- Hangs the closed eye of a swivel from a flat strap, in the line to a crate hook.
- The swivel's bar is 3 mm round, with 23 mm of clear width. The eye can't be opened.
- The strap above is 20 mm wide and 3.1 mm thick. It ends 3 mm above the bar's middle and has nothing on its faces for 60 mm up from there.
- Pull: 98 N in use, 560 N if the hook snags.
- The bar rocks in it as the hand moves.
- Wet and dusty. 200 a year.

Since the swivel's eye is closed, the last turn of cloth has to go through it before sewing. That makes this a separate piece: a length of 20 mm webbing, passed round the bar and then bar-tacked through the strap.

The webbing leaves only 1.5 mm free at each side of the eye, so it can't bunch to one side. It turns at an inside radius of 1.55 mm, close round the 3 mm bar, and its two legs come up flat on the strap's faces.

Each leg laps the strap by 30 mm. In a snag the seam area carries 560 / (2 x 20 x 30) = 0.47 MPa, and the two 1.5 mm legs pull at 560 / 60 = 9 MPa. The stitching decides the strength, so it needs a pull test.

The model, in CadQuery:

```python
"""Strap loop."""

import cadquery as cq

STRAP_W = 20
RING_D = 3
RING_Z = -104
WEB_T = 1.5
PLY = 0.8

STRAP_END = RING_Z + RING_D
LOOP_R = PLY + WEB_T
LOOP_TOP = STRAP_END + 1.5 * STRAP_W


def make_strap_loop():
    """Through the swivel's eye, and bar-tacked through the strap. Z is up; the bar lies along X, with its middle at z = -104."""
    outer, inner = LOOP_R + WEB_T / 2, LOOP_R - WEB_T / 2
    return (
        cq.Workplane("YZ")
        .moveTo(-outer, LOOP_TOP)
        .lineTo(-outer, RING_Z)
        .threePointArc((0, RING_Z - outer), (outer, RING_Z))
        .lineTo(outer, LOOP_TOP)
        .lineTo(inner, LOOP_TOP)
        .lineTo(inner, RING_Z)
        .threePointArc((0, RING_Z - inner), (-inner, RING_Z))
        .lineTo(-inner, LOOP_TOP)
        .close()
        .extrude(STRAP_W / 2, both=True)
    )


result = make_strap_loop()
```
